- Closes the top of the air room behind a fan tray's front plate and keeps five contact springs in place
- Datum: x from the centreline, y rearward from the tray's front face, z up from its underside (mm)
- Between chassis walls with inside faces at x ±49.5; bay roof at z 41.65
- Wall holes for M2.5 screws at y 33, z 34 hold this part. Screws at y 19, z 34 pass through it to tabs whose outer faces are at x ±48.2.
- Below: a deck with its top at z 40.2, carrying spring spines 0.15 thick
- Springs: 9.2 wide, centred at x 0, ±20.5 and ±41; their leaves rise through this part forward of y 10.2 and must move freely
- Front plate's step ends at y 5.3; the next piece behind starts at y 40.2
- Dry indoor air, light handling loads
- Quantity: 20,000 a year

The height is settled by the springs. With its top at z 41.4 and 1 mm of sheet, the underside lies 0.2 mm above the deck, so the 0.15 mm spines are trapped without glue or rivets.

It is galvanised steel from a progressive die. Two side flanges, 98.7 mm over their outsides, drop between the walls with 0.15 mm each side. Each has a drawn, tapped collar for its own screw and a 3.2 mm clearance hole for the one that passes through.

Five windows 9.8 mm wide give each spring 0.3 mm a side. They run to y 10.5 and are open at the front edge, so no thin bar is left in front of the leaves. Round reliefs of 1.2 mm mark their inner corners.

The part runs from y 5.4 to 40, clear of both neighbours. The rear edge has a 10 mm notch with a 7 mm tongue dipping 6°.

The part in FreeCAD (millimetres):

```python
"""Cover."""

import math
import FreeCAD as App
import Part
from FreeCAD import Vector

WIDTH = 101
HEIGHT = 41.4
T, BEND_R, TIGHT_R = 1, 1, 0.8  # sheet and inside radius; tight where a hole lies close
INNER = WIDTH / 2 - T  # inside face of a wall
FIT = 0.15  # play a side between pieces that nest
NEST = INNER - FIT  # outside face of a flange that is screwed to a wall
CORNER_R = 0.8
FLANGE_END = 4  # from a screw's centre to the edge of its flange
M3_CLEAR = 3.2
FLUSH_D = 2.5
COLLAR_D, COLLAR_H = FLUSH_D + T, 0.9  # their collars, drawn and tapped in the die
DECK = 23  # depth of the deck under the cover
TAB_Y, TAB_Z = DECK - FLANGE_END, 34  # its screws
COVER_Y = 5.4  # behind the lip's step, so the springs' windows are open to the front
COVER_END = 40
COVER_SCREW_Y = 33
NOTCH_Y, NOTCH_W, TONGUE_W, TONGUE_L, TONGUE_DIP = 23.7, 10, 7, 13.5, 6  # the dip in degrees
SPRINGS, SPRING_PITCH = 5, 20.5
WINDOW_L, WINDOW_END, WINDOW_CORNER_D = 9.8, 10.5, 1.2
SIDES = (-1, 1)


def hood(half_width, top, r):
    """A block as deep as the cover, from the skirt's edge up to top, with its upper corners rounded."""
    block = Part.makeBox(
        2 * half_width, COVER_END - COVER_Y, top - skirt, Vector(-half_width, COVER_Y, skirt)
    )
    corners = [e for e in block.Edges if e.BoundBox.ZMin > top - 0.1 and e.BoundBox.YLength > 1]
    return block.makeFillet(r, corners)


skirt, root, dip = TAB_Z - FLANGE_END, NOTCH_Y + T, math.radians(TONGUE_DIP)

# Folded sheet
cover = hood(NEST, HEIGHT, TIGHT_R + T).cut(hood(NEST - T, HEIGHT - T, TIGHT_R))

# Notch, and the springs' windows with their relieved corners
notch = Part.makeBox(NOTCH_W, COVER_END - NOTCH_Y, T, Vector(-NOTCH_W / 2, NOTCH_Y, HEIGHT - T))
cover = cover.cut(notch)

w, corner_r = WINDOW_L / 2, WINDOW_CORNER_D / 2
a = Vector(-w, 0, HEIGHT - T)
b = Vector(-w, WINDOW_END - WINDOW_CORNER_D, HEIGHT - T)
c = Vector(-w, WINDOW_END, HEIGHT - T)
d = Vector(w, WINDOW_END, HEIGHT - T)
e = Vector(w, WINDOW_END - WINDOW_CORNER_D, HEIGHT - T)
f = Vector(w, 0, HEIGHT - T)
outline = Part.Wire([
    Part.LineSegment(a, b).toShape(),
    Part.Arc(b, Vector(-w - corner_r, WINDOW_END - corner_r, HEIGHT - T), c).toShape(),
    Part.LineSegment(c, d).toShape(),
    Part.Arc(d, Vector(w + corner_r, WINDOW_END - corner_r, HEIGHT - T), e).toShape(),
    Part.LineSegment(e, f).toShape(),
    Part.LineSegment(f, a).toShape(),
])
window = Part.Face(outline).extrude(Vector(0, 0, T))
for i in range(SPRINGS):
    x = (i - (SPRINGS - 1) / 2) * SPRING_PITCH
    cover = cover.cut(window.translated(Vector(x, 0, 0)))

# Tongue, bent down from the notch's front edge
outer_r = BEND_R + T
bend_y, bend_z = root - outer_r * math.tan(dip / 2), HEIGHT - outer_r  # centre of the bend
tip_y, tip_z = root + TONGUE_L * math.cos(dip), HEIGHT - TONGUE_L * math.sin(dip)


def on_side(y, z):
    """A point on the tongue's left side."""
    return Vector(-TONGUE_W / 2, y, z)


def on_bend(r, angle):
    """A point on the bend, at an angle from its top."""
    return on_side(bend_y + r * math.sin(angle), bend_z + r * math.cos(angle))


top_root, low_root = on_side(NOTCH_Y, HEIGHT), on_side(NOTCH_Y, HEIGHT - T)
top_tip = on_side(tip_y, tip_z)
low_tip = on_side(tip_y - T * math.sin(dip), tip_z - T * math.cos(dip))
profile = Part.Wire([
    Part.LineSegment(top_root, on_bend(outer_r, 0)).toShape(),
    Part.Arc(on_bend(outer_r, 0), on_bend(outer_r, dip / 2), on_bend(outer_r, dip)).toShape(),
    Part.LineSegment(on_bend(outer_r, dip), top_tip).toShape(),
    Part.LineSegment(top_tip, low_tip).toShape(),
    Part.LineSegment(low_tip, on_bend(BEND_R, dip)).toShape(),
    Part.Arc(on_bend(BEND_R, dip), on_bend(BEND_R, dip / 2), on_bend(BEND_R, 0)).toShape(),
    Part.LineSegment(on_bend(BEND_R, 0), low_root).toShape(),
    Part.LineSegment(low_root, top_root).toShape(),
])
tongue = Part.Face(profile).extrude(Vector(TONGUE_W, 0, 0))
cover = cover.fuse(tongue).removeSplitter()

# Free corners of the skirts
corners = [
    edge for edge in cover.Edges
    if edge.BoundBox.ZMax < skirt + 0.1 and edge.BoundBox.XLength > T / 2
]
cover = cover.makeFillet(CORNER_R, corners)

# Collars for the flush screws
for s in SIDES:
    collar = Part.makeCylinder(
        COLLAR_D / 2, COLLAR_H, Vector(s * (NEST - T), COVER_SCREW_Y, TAB_Z), Vector(-s, 0, 0)
    )
    cover = cover.fuse(collar)

# Screw holes, through both skirts
for y, diameter in ((COVER_SCREW_Y, FLUSH_D), (TAB_Y, M3_CLEAR)):
    hole = Part.makeCylinder(diameter / 2, WIDTH, Vector(-WIDTH / 2, y, TAB_Z), Vector(1, 0, 0))
    cover = cover.cut(hole)

result = cover.removeSplitter()
Part.show(result)
```
